The front bearing of a dental handpiece is preloaded by a small fixed coil spring. Your part sits between the two.

Sizes in mm from the bearing's front face, forward. The bearing's outer ring is 7 outside and 6.2 inside, and slides in a 7.0 bore that continues forward to a fixed face at 5.5. The inner ring and a 4.8 nut ahead of it spin at 40,000 rpm; the nut runs on past 5.5. The spring is 6.8 outside and 5.8 inside. It gives its 4 N when 4.2 long, and rests on the fixed face.

Press on the outer ring only. Grit and spray come from the front, so close the way to the bearing as well as you can without touching the nut. The part must slide with the ring and survive steam. Quantity: 10,000 a year.

One turned piece of stainless 303 does three jobs here: pusher, spring guide and gap seal.

The flange is 6.97 mm across, so it slides in the bore, and 1.3 mm thick, which leaves the spring its 4.2 mm. Its rear face is recessed 0.3 mm deep inside 6.2 mm. Only the raised lip outside that touches the bearing, and it lands on the outer ring alone.

From the flange a neck runs forward, 5.7 mm outside, which keeps the spring centred. Its 5 mm bore passes the 4.8 mm nut with 0.1 mm all round. That narrow gap, nearly 5 mm long, hinders grit without rubbing at 40,000 rpm.

The neck's wall is only 0.35 mm, but it carries no load. The total length of 5.2 mm stops 0.3 mm short of the fixed face, so the spring, and not the neck, sets the preload.

The model, in CadQuery:

```python
"""Bearing spacer. Its raised lip bears on the front bearing's outer ring alone. Its neck guides the spring, and is a gap seal round the nose nut."""

import cadquery as cq

SLIP = 0.03
SHIELD_GAP = 0.3
CLAMP_GAP = 0.3
FRONT_BEARING_D, FRONT_BEARING_W, FRONT_OUTER_BORE = 7, 2.5, 6.2
FRONT_BEARING_AT = 72
NUT_AT = FRONT_BEARING_AT + FRONT_BEARING_W
HOUSING_AT = 33.5
HOUSING_L = 46.5
INSERT_AT = HOUSING_AT + HOUSING_L
LIP_SPACER_D, LIP_SPACER_BORE, LIP_SPACER_L, LIP_FLANGE_L = 5.7, 5, INSERT_AT - NUT_AT - CLAMP_GAP, 1.3


spacer = (
    cq.Workplane("XY")
    .circle((FRONT_BEARING_D - SLIP) / 2)
    .extrude(LIP_FLANGE_L)
    .faces(">Z")
    .workplane()
    .circle(LIP_SPACER_D / 2)
    .extrude(LIP_SPACER_L - LIP_FLANGE_L)
    .faces("<Z")
    .workplane()
    .cboreHole(LIP_SPACER_BORE, FRONT_OUTER_BORE, SHIELD_GAP)
)

result = spacer
```
